In a 40 A miniature circuit breaker, a coil pulls a pivoted iron armature to trip on short circuit. We need the part that holds the armature back below the trip current and returns it afterwards.

- Datum: the axis of a moulded post, 3.3 mm in diameter at its foot and 9 high from the case floor. x points towards the armature.
- A fixed peg, 2 in diameter and 3 high, stands at x -1.8, y -4.2.
- The armature's pivot is at x 13.5, y -4.25. Its ledge faces +y at y -2.75, is flat from x 10.6 to 11.5, and has its mid-thickness 7.5 above the floor. At x 11.5 the armature's shank rises from the ledge towards +y, leaning 3° towards the post.
- The armature turns 6°, which lifts the ledge towards +y.
- Estimated magnet torque on the armature: 18 N mm at 200 A, which must not move it, and 44 N mm at 400 A, which must.
- A wall stands at y +3.05.
- Closed, dry case, warm from the coil.
- 2,000,000 a year.

The return torque must lie between 18 and 44 N mm and hardly rise over the stroke. A torsion spring on the post does this with one piece of wire.

- **Torque.** I chose 0.9 mm wire, 4.6 mean diameter and six turns, or 6.25 with the legs' flex. Wound up 70° when fitted, it gives 206,000 × 0.9⁴ / (64 × 4.6 × 6.25) × 1.22 ≈ 90 N mm. The leg presses 10.6 from the post's axis and 2.9 from the armature's pivot, so the armature feels 90 × 2.9 / 10.6 ≈ 24.6 N mm.
- **Flat rate.** The stroke lifts the leg only 0.3, or 1.6° on top of 70°, so the spring's own torque rises about 2%.
- **Stress.** 32 × 90 / (π × 0.9³) × 1.17 for curvature ≈ 1,470 MPa, which calls for hard spring steel.
- **Fit.** The 3.7 bore runs freely on the post, and the 5.5 outside diameter clears the wall by 0.3 when centred and by 0.1 under load, as both legs push the coil that way. The short leg bears on the peg; the long one lies at the ledge's mid-thickness. The long leg ends at x 11.0, which is 0.4 onto the ledge's flat and 0.45 short of the armature's shank. If it ended at x 11.4, it would be only 0.05 short of the shank, which is less than the usual tolerance on a leg's length.

The wire is coiled, coppered, then baked to drive out hydrogen.

CAD program (FreeCAD, mm):

```python
"""Armature spring, drawn wound up as fitted. Coil it with 70 degrees less wind: 5.77 turns of 4.76 mean diameter.

The origin is on the post's axis, level with the middle of the lower leg's wire, 1.06 above the case floor.
"""

import FreeCAD as App
import Part
from FreeCAD import Vector
from math import acos, atan2, cos, degrees, radians, sin, sqrt

PEG_D = 2
LONG_LEG = 11  # runs along x from the post's axis; ends on the ledge's flat, 0.45 short of the armature's shank


def polar(radius, angle):
    return Vector(radius * cos(radians(angle)), radius * sin(radians(angle)), 0)


def bearing(vector):
    return degrees(atan2(vector.y, vector.x))


ARMATURE = Vector(-38, -20.3, 0)
RETURN_POST, RETURN_ANCHOR = Vector(-51.5, -16.05, 0), polar(4.6, 247)
LEDGE = Vector(-3.3, 1.5, 0)


def torsion(wire, radius, turns, hand, low, high):
    """Sizes of a torsion spring whose legs bear on two pegs, each given as its place and radius."""
    angles, legs = [], []
    for (peg, peg_r), side in ((low, hand), (high, -hand)):
        reach = radius + wire / 2 + peg_r
        angles.append(bearing(peg) + side * degrees(acos(reach / peg.Length)))
        legs.append(sqrt(peg.Length ** 2 - reach ** 2) + 1.2)
    return {"wire": wire, "radius": radius, "hand": hand, "pitch": 1.2 * wire, "start": angles[0], "legs": legs,
            "wind": 360 * turns + hand * (angles[1] - angles[0]) % 360}


ARMATURE_SPRING = torsion(0.9, 2.3, 5, 1, (RETURN_ANCHOR, PEG_D / 2), (ARMATURE + LEDGE - RETURN_POST, 0))


def wire(path, diameter):
    first_edge = path.OrderedEdges[0]
    start = first_edge.valueAt(first_edge.FirstParameter)
    direction = first_edge.tangentAt(first_edge.FirstParameter)
    profile = Part.Wire([Part.Circle(start, direction, diameter / 2).toShape()])
    return path.makePipeShell([profile], True, False)


def winding(points, heading):
    """Tangent arcs through the points of a helix."""
    arcs = []
    heading = Vector(heading).normalize()
    for start, end in zip(points, points[1:]):
        chord = end - start
        along = Vector(chord).normalize()
        cosine = heading.dot(along)
        middle = start + (heading + along) * (chord.Length / 2 / (1 + cosine))
        arcs.append(Part.Arc(start, middle, end).toShape())
        heading = along * (2 * cosine) - heading
    return arcs


def spring_points(wire, radius, hand, pitch, start, legs, wind):
    """The middle line of a torsion spring, from the tip of its lower leg to the tip of the upper."""
    steps = 2 * round(wind / 120)
    turns = [polar(radius, start + hand * wind * k / steps) + Vector(0, 0, pitch * wind / 360 * k / steps)
             for k in range(steps + 1)]
    return [turns[0] + polar(legs[0], start - hand * 90), *turns, turns[-1] + polar(legs[1], start + hand * (wind + 90))]


sizes = ARMATURE_SPRING
sizes["legs"][1] = LONG_LEG

first, *turns, last = spring_points(**sizes)
path = Part.Wire([
    Part.LineSegment(first, turns[0]).toShape(),
    *winding(turns, turns[0] - first),
    Part.LineSegment(turns[-1], last).toShape(),
])

result = wire(path, sizes["wire"])
Part.show(result)
```
